Operators change the nozzle of our flux valve with their fingers. This small part must seal the nozzle tube in its port and hold it there.

Depths are from the port's mouth. The port is PEEK with a 0.138-40 UNF thread, and nothing wider than 2.85 mm passes down it. At 4.8 mm deep a 60° cone begins, 2.5 mm across, narrowing to a 0.8 mm passage. The steel tube, 1.27 mm outside, runs down the axis to the cone, 5.87 mm deep. A hollow nut pushes from above. Its flat end, 1.35 mm inside and 2.7 mm outside, should stand 2.8 mm deep when tight.

Finger torque gives about 60 N along the thread. Isopropanol with weak organic acids, at up to 8 bar, pushes the tube outward with 0.8 MPa × 1.27 mm² = 1.0 N. Surroundings: 10 to 60 °C. Plan for 3,000 a year.

Sixty newtons from the fingers must both close the leak path and grip a smooth tube, so the part is a wedge that tightens at its thin end. Its nose tapers at 27° to the axis, against 30° for the port's cone. The 1.65 mm tip, with a 0.2 mm wall, therefore touches first and is squeezed inward onto the tube.

PEEK resists the liquid and is soft enough to shape itself to the steel tube. The 1.25 mm bore is 0.02 mm tight on the tube, so it stays in place during fitting.

The body is 2.75 mm across and passes down the port with 0.05 mm a side. The nut presses on its back with 60 N / 4.3 mm² = 14 MPa. The length of 2.74 mm puts the nut's end 2.8 mm deep as the tip meets the cone.

Cone and bore are turned from rod in one chucking, so the tip closes evenly round the tube.

The part in OpenSCAD (millimetres):

```openscad
// Ferrule. Its tip is at z = 0 and its back, which the nut presses, faces up.
// OUTLET_TOP is the height of the port's mouth in the whole valve; depths count down from it.

$fn = 96;

OUTLET_TOP = 44.4;
PORT_DEPTH = 4.8;
CONE_D = 2.5;
CONE_ANGLE = 30;
NUT_ENGAGED = 2.8;
FERRULE_D = 2.75;
FERRULE_BORE = 1.25;
FERRULE_TIP_D = 1.65;
FERRULE_ANGLE = 27;  // slimmer than the port's cone, so that its tip closes on the tube
NUT_Z = OUTLET_TOP - NUT_ENGAGED;
eps = 0.01;

// How far under a port's mouth its cone is d across.
function cone_depth(d) = PORT_DEPTH + (CONE_D - d) / 2 / tan(CONE_ANGLE);

FERRULE_Z = OUTLET_TOP - cone_depth(FERRULE_TIP_D);
FERRULE_L = NUT_Z - FERRULE_Z;
FERRULE_NOSE = (FERRULE_D - FERRULE_TIP_D) / 2 / tan(FERRULE_ANGLE);

module ferrule() {
    difference() {
        rotate_extrude()
            polygon([
                [0, 0],
                [FERRULE_TIP_D / 2, 0],
                [FERRULE_D / 2, FERRULE_NOSE],
                [FERRULE_D / 2, FERRULE_L],
                [0, FERRULE_L]
            ]);
        translate([0, 0, -eps])
            cylinder(d = FERRULE_BORE, h = FERRULE_L + 2 * eps);
    }
}

ferrule();
```
